- Base of a small self-driving mail carrier; 20 a year.
- Datum: midway between axles; x aft, y right, z from the floor. Underside at z=18; nothing may catch on door sills.
- M3 from below: axles (±180±19,±10); drive (17,9), (17,−15), (17,−48), (−17,±9); batteries (−45.3,−75.5), (104.3,−75.5), (−70.8,60), (84.8,60); steering (−120,±37), (−46.1,−37±6), (−98.1,−37±6). A second plate under the front axle takes its screw heads.
- M4 from below: posts (−100,±96), (120,±96), (228,±32).
- M3 from above, into nuts in panels beneath: (−104,±135.5), (0,±135.5), (107,±135.5), (271.5,±36), (271.5,±100).
- M3 from above, nothing beneath: (107,20), (107,76), (7,−125), (−44,−126), (−4,126).
- Panels stand at |y|=145.5 and x=281.5. Wishbones dip below z=21 beyond |y|=45, within 23 of each axle. Tyres fill the corners before x=−118 and behind x=130.
- A knock thrusts 310 N along x.

The piece is flat with 44 screw holes, so it is laser-cut from 3 mm 6061-T6, then countersunk, tapped and anodised. Moving a hole needs no new tool.

Three millimetres lets an M4 countersink, 2.1 mm deep, lie flush, so no head catches on a sill. It also gives six turns of M3 thread, so the five power-part screws are tapped straight into the plate. The front axle's holes stay plain, because the plate beneath takes those heads.

At each axle the outline narrows to 48 mm, clear of the dipping wishbones. Across two M3 holes there, the knock's thrust gives only 310/((48 − 6.8) x 3) = 2.5 MPa; local bending at the necks is the part to test. Between the wheels the plate widens to 287 mm to reach the side panels' screws. Windows between the screw points take out metal that carries little.

The posts (120,±96) set the edge ahead of the rear tyres (`WING_TO`). At x=124 it would lie 4 mm from their centres, and their countersinks, 9 mm across, would break out of it by 0.5 mm. It lies at x=127, which leaves 2.5 mm of metal beside the heads and 3 mm to the tyres.

The part in build123d (millimetres):

```python
"""Chassis plate. Its underside lies at z = 0 here, which is 18 mm above the floor; x and y start midway between the axles."""

from build123d import *

WHEELBASE = 360
AXLE_X = WHEELBASE / 2
PLATE_T = 3
SILL_Y = 147
SILL_T = 1.5
POST_XS = (-100, 120)


def outline(points):
    """A face through corners (x, y) or (x, y, radius)."""
    face = Face(Wire.make_polygon([p[:2] for p in points]))
    for p in points:
        if len(p) > 2:
            face = face.fillet_2d(p[2], [face.vertices().sort_by_distance((*p[:2], 0))[0]])
    return face if face.normal_at().Z > 0 else -face


def both_sides(half):
    """Corners of a shape that is symmetric about y = 0, from those of one half."""
    return [*half, *[(x, -y, *r) for x, y, *r in reversed(half) if y]]


def spot(at, z=(0, 0, 1), x=None):
    """The place of a piece whose z axis, and x axis, point the given ways."""
    return Location(Plane(at, x_dir=x, z_dir=z))


CLEAR = {2: 2.4, 2.5: 2.9, 3: 3.4, 4: 4.8, 5: 5.5}  # clearance holes
SUNK = 2.24  # head of a countersunk screw, in diameters (ISO 10642)
SEAT_FROM = 13
BLOCK_T = 8
BLOCK_HOLES = 9
MOUNT_FEET = (BLOCK_HOLES, -15, -48)
HOUSING_R = 25.5
HOUSING_FEET = [(x, y) for x in (-19, 19) for y in (-10, 10)]
STEER_ARM_X = 30
CRANK_L = STEER_ARM_X
CRANK_Y = 37
CRANK_X = -AXLE_X + STEER_ARM_X + CRANK_L
SERVO_X = -62
SERVO_CASE_L = 40.4
SERVO_AXIS = 10.1
SERVO_MID = SERVO_AXIS - SERVO_CASE_L / 2
SERVO_FEET = [(SERVO_MID + x * 26, y * 6) for x in (-1, 1) for y in (-1, 1)]
NECK_Y, WING_FROM, WING_TO, WING_Y = 24, -115, 127, SILL_Y - 2 * SILL_T - 0.5  # WING_TO leaves metal beside the posts' countersinks
TAIL_PANEL_X = 283
TAIL_PANEL_Y = 106
PANEL_SCREW_IN = 11.5
SILL_FEET, TAIL_FEET = (-104, 0, 107), (-100, -36, 36, 100)
POST_Y = 96
TAIL_POST_X, TAIL_POST_Y = 228, 32
DRIVE_PACK, COMPUTER_PACK = (29.5, -75.5, 139, 25, 47), (7, 60, 145, 50, 50)
TRAY_WALL = 2
TRAY_PLAY = 0.3
TRAY_LUG = 8
POWER_Y = 116
FUSE_X = -24
RELAY_X = 12
CONVERTER_AT = (107, 48)
CONVERTER_PITCH = 56
RELAY_TAB = (-5, -9)
FUSE_TAB = 20


def tray_screws(pack):
    return [s * (pack[2] / 2 + TRAY_PLAY + TRAY_WALL + TRAY_LUG / 2 - 1) for s in (-1, 1)]


BLOCK_FEET = [*[(SEAT_FROM + BLOCK_T / 2, y) for y in MOUNT_FEET], *[(-SEAT_FROM - BLOCK_T / 2, y) for y in (-BLOCK_HOLES, BLOCK_HOLES)]]
AXLE_FEET = [[(end * AXLE_X + x, y) for x, y in HOUSING_FEET] for end in (-1, 1)]
TRAY_FEET = [(pack[0] + x, pack[1]) for pack in (DRIVE_PACK, COMPUTER_PACK) for x in tray_screws(pack)]
PANEL_FEET = [*[(x, s * (SILL_Y - PANEL_SCREW_IN)) for s in (-1, 1) for x in SILL_FEET], *[(TAIL_PANEL_X - PANEL_SCREW_IN, y) for y in TAIL_FEET]]
POSTS = [(x, s * y) for x, y in (*[(x, POST_Y) for x in POST_XS], (TAIL_POST_X, TAIL_POST_Y)) for s in (-1, 1)]  # the first four carry the roof
POWER_SCREWS = [*[(CONVERTER_AT[0], CONVERTER_AT[1] + s * CONVERTER_PITCH / 2) for s in (-1, 1)], (RELAY_X + RELAY_TAB[0], RELAY_TAB[1] - POWER_Y),
                *[(FUSE_X + s * FUSE_TAB, s * (POWER_Y + 10)) for s in (-1, 1)]]
PLATE_SUNK = {3: [*BLOCK_FEET, *AXLE_FEET[1], *TRAY_FEET, (CRANK_X, -CRANK_Y), (CRANK_X, CRANK_Y), *[(SERVO_X + x, y - CRANK_Y) for x, y in SERVO_FEET]], 4: POSTS}
PLATE_WINDOWS = [(-62, 2, 40, 84), (12, 76, 40, 84), (-36, 25, -86, -64), (35, 96, -86, -64), (28, 112, -54, -16), (128, 148, 22, 52), (-108, -30, -16, 28), (30, 86, -6, 28),
                 (-84, -54, -84, -58), (20, 100, 98, 126), (44, 100, -126, -98), (-108, -72, 106, 128), (-108, -72, -128, -106), (245, 263, 15, 90),
                 (245, 263, -90, -15)]  # x and y, from and to; air for the computer comes in here


def windows(spans, radius):
    return [outline([(x0, y0, radius), (x1, y0, radius), (x1, y1, radius), (x0, y1, radius)]) for x0, x1, y0, y1 in spans]


def add_holes(d, points):
    with Locations(*points):
        Cylinder(d / 2, 20, mode=Mode.SUBTRACT)


def add_sunk_holes(d, points, z=0, way=-1):
    """Holes for countersunk screws whose heads lie flush at z."""
    with Locations(*[spot((x, y, z), (0, 0, way)) for x, y in points]):
        CounterSinkHole(CLEAR[d] / 2, SUNK * d / 2, 10, counter_sink_angle=90)


front, tail = -AXLE_X - HOUSING_R + 0.5, TAIL_PANEL_X - 2 * SILL_T - 0.5
with BuildPart() as plate:
    with BuildSketch():
        add(outline(both_sides([(front, NECK_Y, 3), (-158, NECK_Y, 10), (WING_FROM, 67, 10), (WING_FROM, WING_Y, 2), (WING_TO, WING_Y, 2), (WING_TO, 62, 6),
                                (156, 62, 6), (156, NECK_Y, 6), (206, NECK_Y, 10), (238, 56, 10), (238, TAIL_PANEL_Y, 8), (tail, TAIL_PANEL_Y, 2)])))
        add(windows(PLATE_WINDOWS, 6), mode=Mode.SUBTRACT)
    extrude(amount=PLATE_T)
    add_holes(CLEAR[3], [*AXLE_FEET[0], *PANEL_FEET])
    add_holes(3, POWER_SCREWS)
    for d, points in PLATE_SUNK.items():
        add_sunk_holes(d, points)

result = plate.part
```
